The part of a robotic finger that touches objects is exchangeable and sits on a small pivoting block. With the pivot axis as datum (x along it, y to the back, z to the end), the block has a flat at z 10.3 that ends at y 9.4. In it is a mortise 6.3 mm wide and 2.65 mm deep from y 2.85 to the back edge. One M2 screw comes up at y 6 and ends at z 11. In front of y -0.95 the block rises to z 12.8, 11.6 mm wide. Fork sides at x 6.2 to 13 swing past, up to 10.1 mm from the axis. The tip should end 35 to 42 mm from the axis, take an 8 N knock there, and accept a touch pad on two M2 screws 12 mm apart with a flat lead 6 mm wide. For indoor use, 40 a year.

A single screw would let the tip twist, so the shape has to stop it. I print it in PA12 powder, and no surface needs machining. A tenon 6 mm wide enters the mortise, and the foot is notched 11.9 mm wide round the block's raised front. Together they take the turning, and the M2 screw only clamps. Its insert is melted into the tenon, with 1.5 mm of nylon on either side.

An 8 N backward knock at 39 mm tilts the tip about the block's back edge. With 28.7 mm of lever against 3.4 mm, the screw sees about 68 N, so the insert should be pull-tested.

The foot starts at z 10.3, clear of the fork. The plate on it is 21 mm wide and 8.5 mm thick with a round end. It has two 2.4 mm holes 12 mm apart for the pad, and a slot of 6.4 x 1 mm for its lead, 1.2 mm above the insert's hole. At that slot the plate is 14.6 mm wide, and the knock gives only 1.2 MPa.

CAD program (CadQuery, mm):

```python
"""Fingertip. Its tenon and the notch in its foot keep it from turning on its one screw."""

import cadquery as cq

TIP_L = 39  # tip joint to the end
FIT = 0.15  # play a side in printed pockets
M2_INSERT_D, M2_INSERT_L = 3, 3
SHALLOW_ROOM = 0.8
BLOCK_W = 11.6
BLOCK_R = 9.4
FOOT_Z = 10.3
FOOT_TOP_Z = 12.8
FOOT_FRONT_Y = -5.5
TIP_W, TIP_FRONT_Y, TIP_BACK_Y = 21, 2, 10.5
PAD_HOLE_D, PAD_HOLE_Z, PAD_HOLE_PITCH = 2.4, 22.3, 12
PAD_SLOT_W, PAD_SLOT_H = 6.4, 1  # through the root of a tip, for the flat lead of a pad
FOOT_NOTCH_Y = -0.8  # a fingertip's foot is notched round its block up to here
TIP_SCREW_Y = 6
TENON_W = 6
TENON_Z = 7.8


def slab(x0, x1, y0, y1, z0, z1):
    """A box by its faces."""
    return cq.Workplane(origin=(x0, y0, z0)).box(x1 - x0, y1 - y0, z1 - z0, centered=False)


def tenon():
    """Under the foot of a fingertip."""
    half = TENON_W / 2
    return slab(-half, half, TIP_SCREW_Y - half, BLOCK_R, TENON_Z, FOOT_Z)


def paddle(foot_z, foot_front):
    """The round-ended plate of a tip on its foot, with the two holes for a pad and the slot for its lead."""
    plate = (
        cq.Workplane("XZ", origin=(0, TIP_BACK_Y, 0))
        .moveTo(-TIP_W / 2, foot_z)
        .lineTo(TIP_W / 2, foot_z)
        .lineTo(TIP_W / 2, TIP_L - TIP_W / 2)
        .threePointArc((0, TIP_L), (-TIP_W / 2, TIP_L - TIP_W / 2))
        .close()
        .pushPoints([(0, PAD_HOLE_Z), (0, PAD_HOLE_Z + PAD_HOLE_PITCH)])
        .circle(PAD_HOLE_D / 2)
        .pushPoints([(0, FOOT_TOP_Z + PAD_SLOT_H / 2)])
        .rect(PAD_SLOT_W, PAD_SLOT_H)
        .extrude(TIP_BACK_Y - TIP_FRONT_Y)
    )
    return plate.union(slab(-TIP_W / 2, TIP_W / 2, foot_front, TIP_FRONT_Y, foot_z, FOOT_TOP_Z))


notch = slab(-BLOCK_W / 2 - FIT, BLOCK_W / 2 + FIT, FOOT_FRONT_Y, FOOT_NOTCH_Y, FOOT_Z, FOOT_TOP_Z)
insert_hole = (
    cq.Workplane(origin=(0, TIP_SCREW_Y, TENON_Z))
    .circle(M2_INSERT_D / 2)
    .extrude(M2_INSERT_L + SHALLOW_ROOM)
)

result = paddle(FOOT_Z, FOOT_FRONT_Y).union(tenon()).cut(notch).cut(insert_hole)
```
